Each leg of a welding portal is a closed box, and this part is its rear wall. It also carries an emergency stop that someone standing on the floor outside the rails can hit. Datum: the wall's vertical centreline, with heights from the floor; plus x points to the other leg.

- Side walls are 10 mm thick, with inner faces at x = ±240.
- End flanges meet it at heights of 1,450 and 4,000 mm.
- The stop station is a 68 mm square box with four 4.5 mm fixing holes, 40 mm apart across and 54 mm up.
- The station's two 7 mm cables, one arriving and one going on to the next stop, must enter the leg below it, through one rubber bush for a 24 mm hole.
- Once the leg is closed, nobody can reach behind the wall.
- Load: 15 kN along its height.
- 40 a year.

This is a flat panel, 480 x 2,550 mm, laser-cut from 10 mm S235 so that it fits between the side walls and the flanges. The cut gives the outline and the cable hole in one pass; the four M4 holes are then drilled and tapped.

Strength doesn't decide the thickness. Across the cable hole the stress is 15,000 / (456 x 10) = 3.3 MPa. 10 mm matches the side walls, and gives the station's M4 screws a full thread. They need one, because no nut can be held behind a closed box.

The station's centre is 1,650 mm above the floor and 150 mm outward of the centreline, toward the person who has to reach it. The 24 mm cable hole lies straight below, at 1,530 mm, so the two cables have only a short exposed run.

CAD program (FreeCAD, mm):

```python
"""Column rear face."""

import FreeCAD as App
import Part
from FreeCAD import Vector


def grid(xs, ys):
    return [(x, y) for x in xs for y in ys]


def both(*sizes):
    return [side * size for size in sizes for side in (-1, 1)]


STATION_FIX_X = 40  # fixing holes apart, across
STATION_FIX_Y = 54  # fixing holes apart, top to bottom
STATION_SCREWS = grid(both(STATION_FIX_X / 2), both(STATION_FIX_Y / 2))
BOGIE_TOP_Z = 1400
FLANGE_T = 25
COLUMN_W = 500
COLUMN_T = 10
COLUMN_Z, COLUMN_TOP_Z = BOGIE_TOP_Z + 2 * FLANGE_T, 4000
COLUMN_STOP_AT, COLUMN_BUSH_AT = (-150, 1650), (-150, 1530)  # on each rear face, in reach from the floor outside the rails
HARNESS_HOLE_D = 24


def shift(points, by):
    return [(x + by[0], y + by[1]) for x, y in points]


width = COLUMN_W - 2 * COLUMN_T
holes = [(4, shift(STATION_SCREWS, COLUMN_STOP_AT)), (HARNESS_HOLE_D, [COLUMN_BUSH_AT])]

plate = Part.makeBox(width, COLUMN_TOP_Z - COLUMN_Z, COLUMN_T, Vector(-width / 2, COLUMN_Z, 0))
drills = [
    Part.makeCylinder(diameter / 2, COLUMN_T, Vector(x, y, 0))
    for diameter, points in holes
    for x, y in points
]

result = plate.cut(drills)
Part.show(result)
```
